Static-sensitive goods in a dry cabinet stand on this shelf, which must offer at least 1000 x 500 mm, carry 100 kg over 1118 mm with under 5 mm of sag, and have a surface of 10^6 to 10^9 ohm. Taken from the shelf's centre, four clips support it 550 to 578 mm out to each side, 245 mm behind and 205 mm in front; two stiffening ribs 18 mm deep run lengthwise under the deck at ±125 mm, and their ends rest on 1 mm ledges that lie on the clips at the shelf's ends. It goes in through an opening 1140 mm wide, door latches begin 286 mm in front of its centre and the rear frame 309 mm behind it, and 1,500 are needed a year.

I make the shelf a shallow tray, laser-cut and folded from 1 mm DC01. At 1136 x 550 mm it passes the opening with 2 mm at each end and stays clear of the latches. The depth of 20 mm is the sum of deck, rib and ledge.

The front and rear flanges end in 14 mm lips, which put metal far below the deck, where it stiffens most. Even so, the tray alone has about 12,500 mm⁴, and 5 x 981 N x 1118³ / (384 x 210,000 x 12,500) gives 6.8 mm of sag. With the two ribs it reaches about 42,000 mm⁴ and the sag falls to 2 mm, before any bending of the ledges.

The end flanges have no lips, because the 1130 mm ribs couldn't then be dropped in from below. Twenty 15 mm holes pierce the deck, clear of the ribs. A dissipative powder coat gives the surface its resistance.

The part in OpenSCAD (millimetres):

```openscad
// Shelf, drawn upside down: the deck's top face lies on z = 0, centred on the
// origin, and the flanges point up.

$fn = 96;

T = 1;
BEND_R = 0.8;       // inside radius, in thicknesses
RELIEF = 2.5 * T;   // from a bend's outer face to the end of its relief
SHELF_W = 1136;
SHELF_D = 550;
SHELF_H = 20;
SHELF_LIP = 14;
SHELF_HOLE = 15;
SHELF_HOLES = [260, 140, 5, 4];  // pitch in x and y, count in x and y
eps = 0.01;

// A rectangle standing on y = 0, with round corners.
module rounded(w, h, r) {
    offset(r = r) offset(delta = -r)
        translate([-w / 2, 0]) square([w, h]);
}

// A U, or with lips a C, standing on its back.
module channel(w, h, lip = 0) {
    top = lip > 0 ? h : 2 * h;
    difference() {
        rounded(w, top, (BEND_R + 1) * T);
        translate([0, T]) rounded(w - 2 * T, top - 2 * T, BEND_R * T);
        if (lip > 0)
            translate([lip - w / 2, h / 2]) square([w - 2 * lip, h]);
        else
            translate([-w / 2 - eps, h]) square([w + 2 * eps, h + eps]);
    }
}

// Four flanges folded up from z = 0, those at the ends of w with a lip.
// The corners are relieved; the welds that shut them aren't drawn.
module tray(w, d, h, lip = 0) {
    rotate([90, 0, 0])
        linear_extrude(height = d - 2 * RELIEF, center = true)
            channel(w, h, lip);
    rotate([90, 0, 90])
        linear_extrude(height = w - 2 * RELIEF, center = true)
            channel(d, h);

    // between the reliefs the flanges nearly meet
    translate([0, 0, RELIEF])
        linear_extrude(height = h - (lip > 0 ? 2 : 1) * RELIEF)
            difference() {
                square([w, d], center = true);
                square([w - 2 * T, d - 2 * T], center = true);
                for (x = [-w / 2, w / 2], y = [-d / 2, d / 2])
                    translate([x, y]) square(2.4 * T, center = true);
            }
}

difference() {
    rotate([0, 0, 90]) tray(SHELF_D, SHELF_W, SHELF_H, SHELF_LIP);
    for (i = [0 : SHELF_HOLES[2] - 1], j = [0 : SHELF_HOLES[3] - 1])
        translate([
            (i - (SHELF_HOLES[2] - 1) / 2) * SHELF_HOLES[0],
            (j - (SHELF_HOLES[3] - 1) / 2) * SHELF_HOLES[1],
            -eps
        ])
            cylinder(d = SHELF_HOLE, h = T + 2 * eps);
}
```
